- Rear plate of a robot's shoulder yoke: it carries the motor that swings the arm sideways.
- Datum: the shoulder's centre. x runs toward the chest, y rearward, z down.
- The motor lies on the y axis. Its mounting face is at y = 78, its body of 92 mm diameter behind. Six M4 on a 74 mm circle come from the front through exactly 5 mm of plate; a 54 mm flange passes forward.
- The turning arm bracket reaches back to y = 72.
- A 6 mm side plate, 84 mm high, meets this one at x = 110.
- Load: 90 N m peak about x, passed on to the side plate, and 90 N m about y. With the yoke swung up level and the loaded arm out to the side, the arm's weight also bends the plate about z, with about 50 N m at the side plate.
- A 4 mm cable passes rearward at x = 104, z = 0, in a push-in grommet of 6.5 mm bore that needs a 9 mm hole at x = 103. A rear cover needs two M3 at x = 60, z = ±30.
- 40 a year; dry indoors.

Two thicknesses are needed: 5 mm under the motor's screws, and enough edge to hold the side plate. I mill a 10 mm plate of 7075 from y = 73 to 83, 1 mm behind the turning bracket. A 92.2 mm pocket from the rear leaves 5 mm and centres the motor; a 56 mm opening passes its flange.

At the corner, six M4 screws in the plate's edge keep the joint shut. Two 4 mm dowels, 76 mm apart, carry the torque: 90 / 0.076 = 1.2 kN each, or 59 MPa on their 5 mm of engagement. Their holes are reamed with the side plate in place. The arm's weight asks the most of the screws, since it bends the joint across the plate's 10 mm: to stay shut under 50 N m it needs 6 x 50 / 0.010 = 30 kN, or 5 kN from each screw. Countersunk heads bear only about 80% of what the thread does: fully tightened, that leaves 0.8 x 6.5 = 5.2 kN in class 10.9, too little once the joint settles, and 0.8 x 7.6 = 6.1 kN in class 12.9. So they must be of class 12.9, and tightened with a torque wrench.

The outline tapers from a 50 mm radius round the motor to 84 mm at the corner. A 36 x 44 mm window saves about 43 g. The plate is symmetrical about z = 0, so turned over it fits the other shoulder.

The model, in CadQuery:

```python
"""Yoke back."""

import math
import cadquery as cq

BOTH = LEFT, RIGHT = 1, -1
SNUG = 0.01
PITCH = {2: 0.4, 2.5: 0.45, 3: 0.5, 4: 0.7, 5: 0.8, 6: 1, 8: 1.25}
CLEARANCE = {2: 2.4, 2.2: 2.6, 2.5: 2.9, 3: 3.4, 4: 4.5, 5: 5.5, 6: 6.6, 8: 9}
DOWEL_D = 4
SHORT_DOWEL_L = 10

# The large joint unit
OUTSIDE = 92
FLANGE = 50 + 4
MOUNT_SCREW = 4
MOUNT_CIRCLE = 74

MOUNT, OUTPUT = 5, 6  # the plate that carries the housing, the output face
YOKE_X, YOKE_T, YOKE_R, YOKE_HALF = 110, 6, 50, 42
BRACKET_Y = 60
BRACKET_T = 12
YOKE_Y, YOKE_BACK_T = BRACKET_Y + BRACKET_T + OUTPUT - MOUNT, 10
YOKE_SCREW_Z, YOKE_DOWEL_Z = (10, 20, 30), 38  # at the yoke's corner the screws keep the joint shut, and the dowels carry the pitch's torque
YOKE_CABLE_X = 104
BUSH_D = 9
YOKE_SCREW, YOKE_SCREW_L = 4, 16
YOKE_COVER_SCREW = 3


def polar(radius, angle):
    return radius * math.cos(math.radians(angle)), radius * math.sin(math.radians(angle))


# The straight sides run from the corners at YOKE_X tangentially onto the round end
side = math.degrees(math.atan2(YOKE_HALF, YOKE_X) + math.acos(YOKE_R / math.hypot(YOKE_X, YOKE_HALF)))

plate = (
    cq.Workplane("XZ", origin=(0, YOKE_Y, 0))
    .moveTo(YOKE_X, -YOKE_HALF)
    .lineTo(YOKE_X, YOKE_HALF)
    .lineTo(*polar(YOKE_R, side))
    .threePointArc((-YOKE_R, 0), polar(YOKE_R, -side))
    .close()
    .extrude(-YOKE_BACK_T)
)

window = (
    cq.Workplane("XZ", origin=((56 + 92) / 2, YOKE_Y, 0))
    .rect(92 - 56, 44)
    .extrude(-YOKE_BACK_T)
    .edges("|Y")
    .fillet(8.5)
)
plate = plate.cut(window)

# What the plate needs to carry the unit: the opening, the screw holes and a pilot pocket
pocket = (
    cq.Workplane("XZ", origin=(0, YOKE_Y + MOUNT, 0))
    .circle((OUTSIDE + 0.2) / 2)
    .extrude(-(YOKE_BACK_T - MOUNT))
)
plate = (
    plate.cut(pocket)
    .pushPoints([(0, 0)])
    .hole(FLANGE + 2)
    .pushPoints([polar(MOUNT_CIRCLE / 2, 60 * k) for k in range(6)])
    .cskHole(CLEARANCE[MOUNT_SCREW], 2 * 1.12 * MOUNT_SCREW, 90)
    .pushPoints([(YOKE_CABLE_X - 1, 0)])
    .hole(BUSH_D)
    .pushPoints([(60, s * 30) for s in BOTH])
    .cskHole(CLEARANCE[YOKE_COVER_SCREW], 2 * 1.12 * YOKE_COVER_SCREW, 90)
)

# Blind tapped holes, with the tap drill running on
thread = math.ceil(YOKE_SCREW_L - YOKE_T + 1.5 * PITCH[YOKE_SCREW])
screw_spots = [(0, s * z) for s in BOTH for z in YOKE_SCREW_Z]
plate = (
    plate.copyWorkplane(cq.Workplane("YZ", origin=(YOKE_X, YOKE_Y + YOKE_BACK_T / 2, 0)))
    .pushPoints(screw_spots)
    .hole(YOKE_SCREW, thread)
    .pushPoints(screw_spots)
    .hole(YOKE_SCREW - PITCH[YOKE_SCREW], thread + 2 * PITCH[YOKE_SCREW])
)

# Blind reamed holes for short dowels, which end in the drill's point
ream_r = (DOWEL_D - SNUG) / 2
drill_d = DOWEL_D - 0.2
ream_depth = SHORT_DOWEL_L / 2 + 1
drill_depth = SHORT_DOWEL_L / 2 + 1.7
for s in BOTH:
    dowel_hole = (
        cq.Workplane("XY", origin=(YOKE_X, YOKE_Y + YOKE_BACK_T / 2, s * YOKE_DOWEL_Z))
        .polyline([
            (0, 0),
            (0, ream_r),
            (-ream_depth, ream_r),
            (-ream_depth, drill_d / 2),
            (-drill_depth, drill_d / 2),
            (-drill_depth - 0.3 * drill_d, 0),
        ])
        .close()
        .revolve(360, (0, 0, 0), (1, 0, 0))
    )
    plate = plate.cut(dowel_hole)

result = plate
```
